- Guards the paper filter in the dust bin of a robot vacuum against hair and grit. Air passes from the bin through this part, then through the filter.
- Datum: the outer face of the bin's rear wall; depths run into the bin.
- The wall is 2.4 mm thick, clear polycarbonate, with a window of 72 x 38 mm.
- The filter goes in from outside. It is 10 mm deep and must stop with 1.6 mm standing out for the fingers.
- The duct that feeds the bin has an area of 988 mm²; the air shouldn't be throttled much below that.
- Suction up to 10 kPa when clogged. The bin gets rinsed with water.
- It stays in the bin for life.
- 200,000 a year.

It stays in a polycarbonate bin for life, so I mould it in polycarbonate too and weld it to the wall round the window. No seal or screw is needed. A flat rim would melt unevenly and make a weak ultrasonic weld, so the rim has a ridge all round that melts first, 0.4 mm high and 0.5 mm wide at its foot. The program shows the ridge as moulded; in the weld it melts, and the rim sinks onto the wall.

Inside the bin only about 40 mm is free in front of the tray, too little for a welding horn. So the horn presses on the wall from outside, and an anvil in the bin backs the tray. I ask the bin's designer to have the gasket on that outer face glued on after the weld.

The part is a shallow tray, 75 x 41 mm, that overlaps the window by 1.5 mm all round. It reaches to a depth of 11.6 mm. A rib across its floor stops the filter at 8.4 mm, so 1.6 mm of its 10 mm stands out.

The floor has 56 slots of 1 x 15.5 mm, which their draft narrows to 0.93 x 15.43 mm at the bin's side. That leaves 806 mm² in all, or 82 percent of the duct's area. Straight slots would leave 868 mm², but they would scrape along the mould's steel as the part comes off. Such slots hold back tufts of hair and coarse grit; finer sand, and a single hair that comes end on, pass to the filter. The bars of at least 1.4 mm between the slots fill well in the mould. A woven mesh would be a second part, and hair hooks into it. When the screen clogs, 10 kPa on 75 x 41 mm makes 31 N, and the rib stiffens the floor against it.

CAD program (CadQuery, mm):

```python
"""Filter screen. Keeps tufts of hair and coarse grit from the filter, which comes out on its clean side.
The origin lies on the outer face of the bin's rear wall, 42 mm below the window's middle; y points up and z into the bin."""

import cadquery as cq

DRAFT = 0.6
BIN_WALL = 2.4
FILTER = (72, 38, 10)
FILTER_Z = 42
FILTER_PROUD = 1.6
SCREEN, SCREEN_WALL, SCREEN_SLOT, SCREEN_PITCH, SCREEN_SLOTS = (75, 41, 11.6), 1.4, (1, 15.5), 2.4, 28
RIDGE_FOOT, RIDGE_HEIGHT = 0.5, 0.4  # the ridge on the rim that melts in the weld


def plate(width, height, radius):
    return cq.Sketch().rect(width, height).vertices().fillet(radius)


def level(z):
    return cq.Workplane("XY", origin=(0, FILTER_Z, z))


(width, height, depth), seat = SCREEN, FILTER[2] - FILTER_PROUD
foot = BIN_WALL + 0.02

body = level(foot).placeSketch(plate(width, height, 2)).extrude(depth - foot, taper=DRAFT)
pocket = (
    level(BIN_WALL)
    .placeSketch(plate(width - 2 * SCREEN_WALL, height - 2 * SCREEN_WALL, 0.6))
    .extrude(depth - SCREEN_WALL - BIN_WALL, taper=DRAFT)
)

outer, inner = [
    plate(width - SCREEN_WALL + s * RIDGE_FOOT, height - SCREEN_WALL + s * RIDGE_FOOT, 1.3 + s * RIDGE_FOOT / 2)
    for s in (1, -1)
]
# drawn as moulded, so it reaches into the bin's wall
ridge = (
    level(foot)
    .placeSketch(outer)
    .extrude(-RIDGE_HEIGHT, taper=30)
    .cut(level(foot).placeSketch(inner).extrude(-RIDGE_HEIGHT, taper=-30))
)

# the filter stops on this rib
rib = level(depth - SCREEN_WALL).rect(width - SCREEN_WALL, 1.4).extrude(seat - (depth - SCREEN_WALL), taper=DRAFT)

slots = (
    level(seat)
    .rarray(SCREEN_PITCH, SCREEN_SLOT[1] + 3, SCREEN_SLOTS, 2)
    .rect(*SCREEN_SLOT)
    .extrude(depth - seat, taper=DRAFT)
)

result = body.cut(pocket).union(ridge).union(rib).cut(slots)
```
